We need the middle piece of the beam that joins a feeding arm's box to its bowl holder. Take the joint face at the box as y = 0, the bowl toward -y, and the table as z = 0.

The box's beam is 35 mm wide, z 5.6 to 38, with top corners R8; match it. Its socket is open at y = 0: 31.8 wide, z 7.8 to 36.4, top corners R6.4, with a 3.4 mm hole through its underside at y +14. The bowl holder butts at y -70. Its spigot, 31.4 wide and z 8 to 36.2, reaches 28 mm in and takes a screw from below at y -56.

The beam stands on the table at y +71 and y -82.5. Someone may lean on the middle of this piece with 100 N. It must come off for packing. Indoors, wiped clean, 20 a year.

The piece is a closed tube, because the leaning hand bends it: 100 x 106 x 47.5 / 153.5 = 3.3 N m. With 1.6 mm side walls the stress stays under 2 MPa, low enough for PLA loaded across its layers. So it can be printed on end, with the socket on the bed and the spigot up, and the long bore needs no support.

The spigot is 28 mm long and 0.2 mm smaller than the box's socket all round, with a chamfered lead-in. Behind its shoulder the bore narrows gradually to the spigot's smaller inside, again so that it prints unsupported.

One thread-forming 2.9 mm screw from below holds the joint, and comes out for packing. It bites into a bar 7 mm wide and 8.5 mm high inside the spigot, whose lower end slopes at 45 degrees for printing. The far end repeats the box's socket, with a 3.4 mm clearance hole for the bowl holder's screw.

CAD program (CadQuery, mm):

```python
"""Beam extension. Its shoulder lies at y = 0, its spigot points to +y."""

import cadquery as cq

LEAD_IN = 0.5
EDGE = 0.4
M3_HOLE = 3.4
PILOT_29 = 2.3
SHELL_Z = 5.6
WALL = 1.6
BEAM_W = 35
BEAM_TOP = 38
BEAM_R = 8
BORE_Z, SPIGOT_L, SPIGOT_PLAY, KEEL_W, KEEL_H = 7.8, 28, 0.2, 7, 8.5  # sockets and spigots
EXTENSION_L, SHOULDER_T = 70, 2
RING_Z = BORE_Z + SPIGOT_PLAY


def across(y):
    """The plane at y, with x to the right and z up; it faces -y."""
    return cq.Workplane("XZ", origin=(0, y, 0))


def beam_outline(y, less=0.0, bottom=SHELL_Z):
    """The beam's section at y, smaller by less at the sides and the top."""
    side, top, r = BEAM_W / 2 - less, BEAM_TOP - less, BEAM_R - less
    return (
        across(y)
        .moveTo(-side, bottom)
        .lineTo(side, bottom)
        .lineTo(side, top - r)
        .tangentArcPoint((side - r, top), relative=False)
        .lineTo(r - side, top)
        .tangentArcPoint((-side, top - r), relative=False)
        .close()
    )


def bore_outline(y, less=0.0):
    return beam_outline(y, WALL + less, BORE_Z + less)


def keel(y):
    """The bar inside a spigot that takes its screw; the spigot's shoulder lies at y."""
    start, end = y + SPIGOT_L / 2 - KEEL_W / 2, y + SPIGOT_L / 2 + KEEL_W / 2
    return (
        cq.Workplane("YZ")
        .polyline([(start - KEEL_H, RING_Z), (end, RING_Z), (end, RING_Z + KEEL_H), (start, RING_Z + KEEL_H)])
        .close()
        .extrude(KEEL_W / 2, both=True)
    )


hollow = SPIGOT_PLAY + WALL
sections = [
    bore_outline(-EXTENSION_L, -EDGE),
    bore_outline(EDGE - EXTENSION_L),
    bore_outline(-SHOULDER_T - 2 * hollow),
    bore_outline(-SHOULDER_T, hollow),
    bore_outline(SPIGOT_L, hollow),
]
bore = cq.Solid.makeLoft([section.val() for section in sections], True)
pilot = cq.Workplane("XY", origin=(0, SPIGOT_L / 2, RING_Z)).circle(PILOT_29 / 2).extrude(KEEL_H)
screw_hole = (
    cq.Workplane("XY", origin=(0, SPIGOT_L / 2 - EXTENSION_L, SHELL_Z))
    .circle(M3_HOLE / 2)
    .extrude(BORE_Z - SHELL_Z)
)

result = (
    beam_outline(0)
    .extrude(EXTENSION_L)
    .faces("|Y")
    .edges()
    .chamfer(EDGE)
    .union(bore_outline(0, SPIGOT_PLAY).extrude(-SPIGOT_L))
    .faces(">Y")
    .edges()
    .chamfer(LEAD_IN)
    .cut(cq.Workplane(obj=bore))
    .union(keel(0))
    .cut(pilot)
    .cut(screw_hole)
)
```
